This is the bodywork round the nose of an indoor vehicle, between the floor and a lidar's field of view.

Origin on the floor under the vehicle's centre. Seen from above, the outside must match the deck: a flat of 121 mm at y -480, then on each side a 20 degree arc of radius 450, a 5 mm flat and a corner of radius 85 into the side at x ±275. The side skirts begin at y -365.6, with edges from z 34 to 204.

- The lidar looks out from z 209 upwards.
- A depth camera, 90 x 25 mm, sits behind at z 177.
- Each corner has a light 13 mm high, centred at z 122, from 13 degrees along the large arc to 65 degrees round the corner.
- An inner cover's edge lies 3 mm inside the outline.

Brackets on the inside carry it. Expect bumps from trolleys. 300 a year.

Every curve here runs one way only, so flat sheet will do: I laser-cut 2 mm 5052 with all its openings and roll it to the two radii. At 300 a year a pressing tool wouldn't pay. 5052 rolls and welds well, which the inside brackets need, and 2 mm leaves a 1 mm gap to the inner cover.

The edges run from z 34 to 204, in line with the side skirts and 5 mm under the lidar's view. Each end has a straight of about 5 mm after the corner and stops at y -366.4, for a seam of 0.8 mm.

The camera looks through a round-ended slot of 98 x 24 mm. The light slots are 13.6 mm high, which leaves 0.3 mm for glue round a 13 mm lens. There are no screw holes, so the nose stays plain. Powder coating finishes it.

The part in OpenSCAD (millimetres):

```openscad
// Front skirt.

$fn = 96;
eps = 0.1;

GLUE_GAP = 0.3;

LENGTH = 960;
WIDTH = 550;
BOW_R = 450;
BOW_ANGLE = 20;
CORNER_R = 85;
LINK = 5;  // flat between two rolled bends
END_FLAT = WIDTH - 2 * (BOW_R * sin(BOW_ANGLE) + LINK * cos(BOW_ANGLE) + CORNER_R * (1 - sin(BOW_ANGLE)));
CORNER_Y = LENGTH / 2 - BOW_R * (1 - cos(BOW_ANGLE)) - LINK * sin(BOW_ANGLE) - CORNER_R * cos(BOW_ANGLE);
SKIRT_T = 2;
SKIRT_BOTTOM = 34;
SKIRT_TOP = 204;
FRONT_SEAM = -366;
SEAM = 0.8;
WINDOW_W = 98;
WINDOW_H = 24;
WINDOW_Z = 177;
LENS_H = 13;
LENS_FROM = 13;
FRONT_LENS_Z = 122;
FRONT_LENS_ANGLE = 65;

// A strip is [start, heading, folds]; a fold is [turn, reach]; the metal lies on its left
function flat(length) = [[0, length]];

// A rolled bend, in steps of at most one degree
function bend(angle, radius) =
    let (steps = ceil(angle), turn = angle / steps)
    [for (i = [1:steps]) [turn, 2 * radius * sin(turn / 2)]];

// Point and heading at both ends of every fold
function stations(at, heading, folds, i = 0) =
    i == len(folds) ? [[at, heading]] :
    let (
        turn = folds[i][0],
        reach = folds[i][1],
        along = heading + turn / 2
    )
    concat(
        [[at, heading]],
        stations(at + reach * [cos(along), sin(along)], heading + turn, folds, i + 1)
    );

// The points of a strip, on a line that runs inset to the left
function trace(strip, inset) =
    [for (s = stations(strip[0], strip[1], strip[2])) s[0] + inset * [-sin(s[1]), cos(s[1])]];

// The section of a folded strip, between two insets.
module band(strip, near, far) {
    a = trace(strip, near);
    b = trace(strip, far);
    polygon(concat(a, [for (i = [len(b) - 1:-1:0]) b[i]]));
}

END_FOLDS = concat(
    bend(90 - BOW_ANGLE, CORNER_R), flat(LINK), bend(BOW_ANGLE, BOW_R),
    flat(END_FLAT),
    bend(BOW_ANGLE, BOW_R), flat(LINK), bend(90 - BOW_ANGLE, CORNER_R)
);
FRONT_LEG = CORNER_Y + FRONT_SEAM - SEAM / 2;
FRONT_SKIRT = [
    [-WIDTH / 2, FRONT_LEG - CORNER_Y],
    -90,
    concat(flat(FRONT_LEG), END_FOLDS, flat(FRONT_LEG))
];

// A run along the outline, from an angle on the bow on through the corner.
function corner_run(start, folds) = [
    [END_FLAT / 2 + BOW_R * sin(start), BOW_R * (1 - cos(start)) - LENGTH / 2],
    start,
    concat(bend(BOW_ANGLE - start, BOW_R), flat(LINK), folds)
];

FRONT_LIGHT = corner_run(LENS_FROM, bend(FRONT_LENS_ANGLE, CORNER_R));

// A round-ended slot that follows a run, square to the skirt.
module light_slot(run, height) {
    marks = stations(run[0], run[1], run[2]);
    linear_extrude(height, center = true)
        band(run, -3, 6);
    for (end = [marks[0], marks[len(marks) - 1]])
        translate([end[0][0], end[0][1], 0])
            rotate([0, 0, end[1]])
                translate([0, -3, 0])
                    rotate([-90, 0, 0])
                        cylinder(h = 9, r = height / 2);
}

module front_openings() {
    translate([0, WINDOW_Z])
        hull()
            for (side = [-1, 1])
                translate([side * (WINDOW_W - WINDOW_H) / 2, 0])
                    circle(d = WINDOW_H);
}

module end_skirt(strip) {
    difference() {
        translate([0, 0, SKIRT_BOTTOM])
            linear_extrude(SKIRT_TOP - SKIRT_BOTTOM)
                band(strip, 0, SKIRT_T);
        translate([0, -LENGTH / 2 + SKIRT_T + eps, 0])
            rotate([90, 0, 0])
                linear_extrude(SKIRT_T + 2 * eps)
                    front_openings();
    }
}

difference() {
    end_skirt(FRONT_SKIRT);
    for (side = [0, 1])
        translate([0, 0, FRONT_LENS_Z])
            mirror([side, 0, 0])
                light_slot(FRONT_LIGHT, LENS_H + 2 * GLUE_GAP);
}
```
